This removable pin holds a thimble or lug in the fork of an outdoor tension link, and 100,000 are needed a year. Measured from the seat under its head, it passes one ear from 0 to 9.5 mm, an open gap to 29.5 mm and a second ear to 39 mm, where a standard M12 nut, 10.8 mm high, seats and is only run up snug; the ear holes are 12.5 mm, countersunk to 14 mm outside, and the lug's hole is 13 mm. An end fitting up to 18 mm thick pulls across the gap with 12.7 kN, and with 25 kN on test, after which the pin should be straight.

Bending across the gap governs. With 29.5 mm between ear centres, an 18 mm lug at 25 kN gives 12,500 x (14.75 - 4.5) / 169.6 = 755 MPa. I use 23MnB4 hardened to class 10.9, which yields at 940 MPa. A ring under about 8 mm thick would still bend it on test.

The shank is a full 12 mm, the most that passes the holes with easy play. It is 52 mm long: 39 through the fork, 10.8 in the nut and 2.2 to spare. Only the last 17.5 mm are threaded, so the thread stays out of the gap but starts 4.5 mm inside the far ear and lets the nut seat.

Cold heading and thread rolling suit the number. The head is small, 16 mm across flats and 7 mm high, since it only keeps the bolt in place. A 0.6 mm radius under it eases the corner and fits in the countersink. The tip has a 1 mm chamfer to find the holes. Zinc plating is followed by baking, because hardened steel can turn brittle in the bath.

The part in FreeCAD (millimetres):

```python
"""Cross bolt."""

from math import cos, radians, sin, tan

import FreeCAD as App
import Part
from FreeCAD import Vector

BOLT_D = 12
BOLT_L, BOLT_TIP = 52, 1
HEAD_AF, HEAD_H = 16, 7
UNDER_HEAD_R = 0.6
HEX_CHAMFER = 30


def hexagon(across_flats, height):
    """A hexagon standing on z = 0, its corners chamfered."""
    flat = across_flats / 2
    drop = flat * tan(radians(HEX_CHAMFER))
    profile = Part.makePolygon([
        Vector(flat, 0, height),
        Vector(2 * flat, 0, height - drop),
        Vector(2 * flat, 0, height),
        Vector(flat, 0, height),
    ])
    # start the revolve at the middle of a flat, so no seam crosses a corner
    profile.rotate(Vector(0, 0, 0), Vector(0, 0, 1), 30)
    corners = Part.Face(profile).revolve(Vector(0, 0, 0), Vector(0, 0, 1), 360)

    radius = flat / cos(radians(30))
    points = [
        Vector(radius * cos(radians(a)), radius * sin(radians(a)), 0)
        for a in range(0, 360, 60)
    ]
    outline = Part.makePolygon(points + [points[0]])
    return Part.Face(outline).extrude(Vector(0, 0, height)).cut(corners)


shank = Part.makeCylinder(BOLT_D / 2, BOLT_L, Vector(0, 0, -BOLT_L))

bolt = hexagon(HEAD_AF, HEAD_H).fuse(shank)

under_head = min(bolt.Edges, key=lambda e: e.CenterOfMass.Length)
bolt = bolt.makeFillet(UNDER_HEAD_R, [under_head])

tip = min(bolt.Edges, key=lambda e: e.CenterOfMass.z)
result = bolt.makeChamfer(BOLT_TIP, [tip])

Part.show(result)
```
